Two half covers meet at the side of a robot's hips. A hidden piece must keep their seam flush and give one screw something to bite, so that the rear half can come off for service.

- It belongs to the front half for good and reaches behind the rear half.
- Inner face of both halves: about 151 mm from the body's axis at the seam, upright, and falling back about 4 mm at 25 mm to either side.
- Screw: M3 × 12, countersunk, level, 13 mm behind the seam. It passes two 3 mm covers first.
- The rear half is removed many times over the robot's life.
- Load: a 30 N knock on the cover.
- The same piece should serve left and right. 120 a year.

A screw that is undone often shouldn't cut its thread in plastic, so the tab carries a brass M3 insert, melted into a 4 mm hole. The 12 mm screw has about 6 mm left behind the two covers, which nearly fills a 6 mm insert.

The tab is 52 mm long, 26 mm on each side of the seam. The screw then sits in the middle of the lapping half, and the other half is glue area. It is 30 mm high and about 11 mm thick, enough for the insert with a way out behind for the screw's tip.

Its face follows the covers' curve with 0.2 mm for the glue; a flat face would touch only at its two ends and stand about 4 mm off at the seam, just where the covers need it. That curved face is why I print it in PA12. Turned over, it fits the other side. For that its face falls back alike above and below, while the covers do so mostly below: the gap grows to about 1 mm at the upper edge, so the glue must be one that fills 1 mm.

CAD program (CadQuery, mm):

```python
"""Hip tab."""

import math
import cadquery as cq

WALL = 3
BOND = 0.2                      # glue line between curved shells
DRAFT = 4
PAST = 7                        # a half shell's form runs this far past its parting
AROUND = 36                     # points round a section
LEG_ROWS = [(420, 119, 114, 2), (470, 118, 113, 2), (520, 117, 112, 2), (590, 124, 116, 2), (670, 144, 127, 2), (745, 157, 135, 2), (795, 155, 131, 2), (830, 145, 121, 2), (875, 122, 100, 2)]
TAB_HEIGHTS = (515, 745)
TAB_L = 52
TAB_H = 30
TAB_T = 11
TAB_SCREW_Y = 13
INSERT_HOLE = {3: 4, 4: 5, 5: 6}
INSERT_SINK = 0.3                                                      # under a curved face
REACH = 300                     # longer than any way out of a leg


def eased(rows, count):
    """Rows at even steps, on curves that pass through the given ones and never overshoot them."""
    steps = [math.hypot(b[0] - a[0], max(abs(v - u) for u, v in zip(a[1:4], b[1:4]))) for a, b in zip(rows, rows[1:])]
    rates = [[(v - u) / h for u, v in zip(a, b)] for a, b, h in zip(rows, rows[1:], steps)]
    slopes = [rates[0], *([2 * p * q / (p + q) if p * q > 0 else 0 for p, q in zip(a, b)] for a, b in zip(rates, rates[1:])), rates[-1]]
    out = []
    for i in range(count):
        s, k = i * sum(steps) / (count - 1), 0
        while k < len(steps) - 1 and s > steps[k]:
            s, k = s - steps[k], k + 1
        t, h = s / steps[k], steps[k]
        out.append([(1 + 2 * t) * (1 - t) ** 2 * a + t * (1 - t) ** 2 * h * p + t * t * (3 - 2 * t) * b + t * t * (t - 1) * h * q
                    for a, b, p, q in zip(rows[k], rows[k + 1], slopes[k], slopes[k + 1])])
    return out


def lofted(rows, inset=0):
    """A solid through open rows of points that run anticlockwise and rise, its skin moved in by inset. Each row is closed by a line."""
    wires, last, count = [], len(rows) - 1, len(rows[0])
    for i, row in enumerate(rows):
        points = []
        for k, p in enumerate(row):
            along = row[min(k + 1, count - 1)] - row[max(k - 1, 0)]
            out = along.cross(rows[min(i + 1, last)][k] - rows[max(i - 1, 0)][k]).normalized()
            if i in (0, last):      # the ends stay flat
                out = cq.Vector(out.x, out.y, 0) * (1 / max(out.x ** 2 + out.y ** 2, 0.4))
            q = p - out * inset
            points.append(q if 0 < k < count - 1 else cq.Vector(q.x, p.y, q.z))
        curve = cq.Edge.makeSpline(points, parameters=list(range(count)))
        wires.append(cq.Wire.assembleEdges([curve, cq.Edge.makeLine(points[-1], points[0])]))
    return cq.Solid.makeLoft(wires)


def half_section(z, half, depth, full):
    """Half a rounded section toward -y, leaning in from the parting by the draft."""
    over, points = math.asin(PAST / depth), []
    for k in range(AROUND // 2 + 1):
        turn = -over + (math.pi + 2 * over) * k / (AROUND // 2)
        s, c = math.sin(turn), math.cos(turn)
        r = (abs(s) ** full + abs(c) ** full) ** (-1 / full)
        y = -depth * r * s if 0 < k < AROUND // 2 else PAST
        points.append(cq.Vector(-r * c * (half + y * math.tan(math.radians(DRAFT)) * min(1 + y / depth, 1) ** 2), y, z))
    return points


def on_skin(body, start, way):
    """Where a line from start, inside the body, leaves it, and the skin's outward normal there."""
    start, way = cq.Vector(*start), cq.Vector(*way)
    inside = cq.Edge.makeLine(start, start + way * REACH).intersect(body)
    end = max(inside.Vertices(), key=lambda v: v.Center().dot(way))
    point = end.Center()
    normal = min(body.Faces(), key=lambda f: f.distance(end)).normalAt(point)
    return point, normal if normal.dot(way) > 0 else normal * -1


def leg_body(inset=0):
    return lofted([half_section(*row) for row in eased(LEG_ROWS, 18)], inset)


def tab_seat(z, inset):
    """The level axis of the insert in the rear half, as a plane in the tab's frame: it is sunk a little under the tab's face."""
    point, normal = on_skin(leg_body(), (0, -TAB_SCREW_Y, z), (-1, 0, 0))
    level = cq.Vector(normal.x, normal.y, 0).normalized()
    seat = point - level * (inset + INSERT_SINK)
    # the rear half is the front one turned half round
    return cq.Plane(origin=(-seat.x, -seat.y, 0), xDir=(0, 0, 1), normal=(-level.x, -level.y, 0))


k = 1
inset = 2 * WALL + BOND

z, body = TAB_HEIGHTS[k], leg_body(inset + BOND)
rows = [(h, [min(on_skin(body, (0, -y, z + dz), (1, 0, 0))[0].x for dz in (h, -h)) for y in (0.01, TAB_L / 4, TAB_L / 2)]) for h in (-TAB_H / 2, 0, TAB_H / 2)]
back = rows[1][1][0] - TAB_T

sections = [
    cq.Workplane("XY", origin=(0, 0, h))
    .moveTo(xs[0], 0)
    .threePointArc((xs[1], TAB_L / 4), (xs[2], TAB_L / 2))
    .lineTo(back, TAB_L / 2)
    .lineTo(back, -TAB_L / 2)
    .lineTo(xs[2], -TAB_L / 2)
    .threePointArc((xs[1], -TAB_L / 4), (xs[0], 0))
    .wire()
    .val()
    for h, xs in rows
]
insert_hole = (
    cq.Workplane(tab_seat(z, inset))
    .circle(INSERT_HOLE[3] / 2)
    .extrude(3 * TAB_T / 2, both=True)
)
tab = cq.Workplane(obj=cq.Solid.makeLoft(sections)).cut(insert_hole)

result = tab
```
